All earth wires of a small panelboard meet on one terminal bar, and that is the part to design. It takes six circuits, the feeder and a lead to the cover. The wires are 4 to 16 mm², come from above or below, and are clamped one by one from the front. An earth fault can bring up to 10 kA for a moment.

The bar sits on bare steel at the back of the box and is bonded to it there. Two M5 studs, 25 mm long, stand 55 mm to each side of its middle. Each has a weld flange 6.5 mm across and 1 mm high at its root. Washer and nut need 5.9 mm of the stud, and the washer is 11 mm across. The breakers' pan starts 46 mm above the bar's middle.

The board is for dry rooms up to 40 °C, and we make 5,000 a year.

Eight wires need eight ways: six circuits, the feeder and the cover's lead. I saw the bar from drawn brass, 10 x 14 mm and 126 mm long, then drill and tap it in a jig. Brass conducts, doesn't rust and cuts clean threads.

Each way is a 6 mm cross hole. A stranded 16 mm² wire is about 5.1 mm thick, so it goes in without force. An M5 screw from the front clamps it. The height of 14 mm is made up of 2 mm under the hole, the hole itself, and 6 mm of thread above it, or 7.5 turns. The pitch of 12 mm leaves 2.5 mm between screw heads 9.5 mm across.

The stud holes are 7 mm, not 5.5, so that they pass over the weld flanges and the bar lies flat on the steel.

CAD program (OpenSCAD, mm):

```openscad
// Earth bar. Eight ways for earth wires to 16 mm2, each with an M5 screw.
// Z = 0 lies on the steel of the box's back, Z points to the front and Y up in the box.

$fn = 96;

EARTH_LONG = 126;
EARTH_W = 10;
EARTH_HIGH = 14;
EARTH_STUD_X = 55;
EARTH_WAYS = 8;
EARTH_PITCH = 12;
EARTH_HOLE = 6;
EARTH_HOLE_HIGH = 5;
EARTH_SCREW = 5;
STUD_HOLE = 7;
eps = 0.01;

EARTH_WAYS_X = [for (k = [0 : EARTH_WAYS - 1]) (k - (EARTH_WAYS - 1) / 2) * EARTH_PITCH];

module bar() {
    difference() {
        translate([-EARTH_LONG / 2, -EARTH_W / 2, 0])
            cube([EARTH_LONG, EARTH_W, EARTH_HIGH]);

        for (x = EARTH_WAYS_X) {
            // Wire hole
            translate([x, 0, EARTH_HOLE_HIGH])
                rotate([90, 0, 0])
                    cylinder(d = EARTH_HOLE, h = 2 * EARTH_W, center = true);

            // Screw hole, from the front into the wire hole
            translate([x, 0, EARTH_HOLE_HIGH])
                cylinder(d = EARTH_SCREW, h = EARTH_HIGH - EARTH_HOLE_HIGH + eps);
        }

        for (x = [-EARTH_STUD_X, EARTH_STUD_X])
            translate([x, 0, -eps])
                cylinder(d = STUD_HOLE, h = EARTH_HIGH + 2 * eps);
    }
}

bar();
```
